- Wheel body for a toy robot's foot; it carries a soft tyre and is driven by the axle.
- Datum: axle shoulder at z = 0, outward positive. Beyond it the axle has a knurled end, 2 mm in diameter and 4.1 mm long.
- The gear case's still face lies at z = -0.15.
- The sole's opening ends at z = 4.5.
- Tyre: 22 mm outside, 17.56 mm bore when free, 2.9 mm wide, inner face at z = 0.3. It must not walk off.
- Torque: up to 70 mN·m, all of it on one wheel if the other is off the floor. Weight on it: up to 3.4 N.
- Hard floors and tables, indoors; about 90 rpm.
- 400,000 a year.

The wheel has to grip a thin steel end and a soft ring, in a gap of 4.5 mm. I mould it in ABS and make it 4.1 mm wide, as long as the axle's end.

The bore is 1.9 mm, pressed on the knurl up to the shoulder. At 1 mm radius, 70 mN·m is 70 N round the knurl, so the hub uses the full width and is 4.8 mm across, with 1.45 mm of wall. The knurl bites 0.05 mm deep. On a dozen ridges, 3.7 mm long, 70 N is then about 32 MPa, and ABS yields at about 45 MPa; a bore moulded 0.02 mm too wide makes it about 39 MPa. In a bore of 1.98 mm the knurl would bite only 0.01 mm deep, which the same error uses up. Even without it, the pressure would be about 160 MPa, and the wheel could slip on the axle.

The tyre's seat is 18 mm, which stretches the tyre by 2.5 %. Outside it, a flange 19.6 mm across stops the tyre from walking off, and still stands 1.2 mm above the floor. Inside there is no flange, so the stretch has to hold the tyre in place. The gear case, only 0.45 mm away, keeps it from coming off, but the case stands still: a tyre that creeps that far rubs on it, which brakes the wheel a little and wears the tyre.

Only the hub comes near the case. The web and rim are set back by 0.2 mm, so they don't rub. The outer side is hollow, which leaves a 1.4 mm web and a 1.3 mm rim that cool evenly.

CAD program (build123d, mm):

```python
"""Wheel."""

import math
from build123d import *

RIB = 1.3
PLAY = 0.1
LEAD_IN = 0.25
PRESSED = 1.9  # the 2 mm knurl bites 0.05 mm deep
HUB_D = 18
TYRE_FACES = (0.3, 3.2)
WHEEL_WIDE = 4.1


def contour(points, inset=0, z=0):
    """A closed outline, moved inward by inset: a smooth curve through points (x, y), or a polygon with corners (x, y, radius)."""
    turn = math.copysign(1, sum(a[0] * b[1] - a[1] * b[0] for a, b in zip(points, [*points[1:], points[0]])))
    spots = [Vector(p[0], p[1], z) for p in points]
    inward = lambda way: Vector(-way.Y, way.X) * turn
    if len(points[0]) == 2:
        curve = Edge.make_spline([*spots, spots[0]], [(spots[1] - spots[-1]).normalized()] * 2, scale=False)
        return Wire([Edge.make_spline([curve @ (k / 40) + inward(curve % (k / 40)) * inset for k in range(40)], periodic=True, parameters=list(range(41)))])
    corners, edges = [], []
    for k, spot in enumerate(spots):
        a, b = (spot - spots[k - 1]).normalized(), (spots[(k + 1) % len(spots)] - spot).normalized()
        tip, bend = spot + (inward(a) + inward(b)) * (inset / (1 + a.dot(b))), math.acos(a.dot(b))
        radius = points[k][2] and max(points[k][2] - inset * math.copysign(1, a.cross(b).Z * turn), 0.1)
        run = radius * math.tan(bend / 2)
        corners.append((tip - a * run, tip + (b - a).normalized() * radius * (1 / math.cos(bend / 2) - 1), tip + b * run))
    for k, (start, middle, end) in enumerate(corners):
        edges.append(Edge.make_line(corners[k - 1][2], start))
        if points[k][2]:
            edges.append(Edge.make_three_point_arc(start, middle, end))
    return Wire(edges)


def turned(points, axis, side=1):
    """A polygon of (along, radius, corner) turned about an axis; its seam lies away from the half on that side."""
    across = Vector(1, 0, 0) if abs(axis.direction.Z) > 0.9 else Vector(0, 0, -side)
    plane = Plane(axis.position, x_dir=axis.direction, z_dir=axis.direction.cross(across))
    return Solid.revolve(plane * Face(contour([(*p, 0)[:3] for p in points])), 360, axis)


def bore(d, z0, z1, x=0, y=0):
    """A hole with a lead-in at each end."""
    r = d / 2
    return turned([(z0 - 1, 0), (z0 - 1, r + LEAD_IN), (z0, r + LEAD_IN), (z0 + LEAD_IN, r), (z1 - LEAD_IN, r), (z1, r + LEAD_IN), (z1 + 1, r + LEAD_IN), (z1 + 1, 0)], Axis((x, y, 0), (0, 0, 1)))


rim, flange = HUB_D / 2, TYRE_FACES[1]
with BuildPart() as wheel:
    add(turned([(0, 0), (0, 2.4), (0.2, 2.6), (0.2, rim - 0.3), (0.5, rim - 0.04), (flange, rim), (flange, rim + 0.8), (WHEEL_WIDE, rim + 0.8), (WHEEL_WIDE, rim - RIB), (1.6, rim - RIB - 0.05),
                (1.6, 2.45), (WHEEL_WIDE, 2.4), (WHEEL_WIDE, 0)], Axis.Z))
    add(bore(PRESSED, -PLAY, WHEEL_WIDE + 1), mode=Mode.SUBTRACT)

result = wheel.part
```
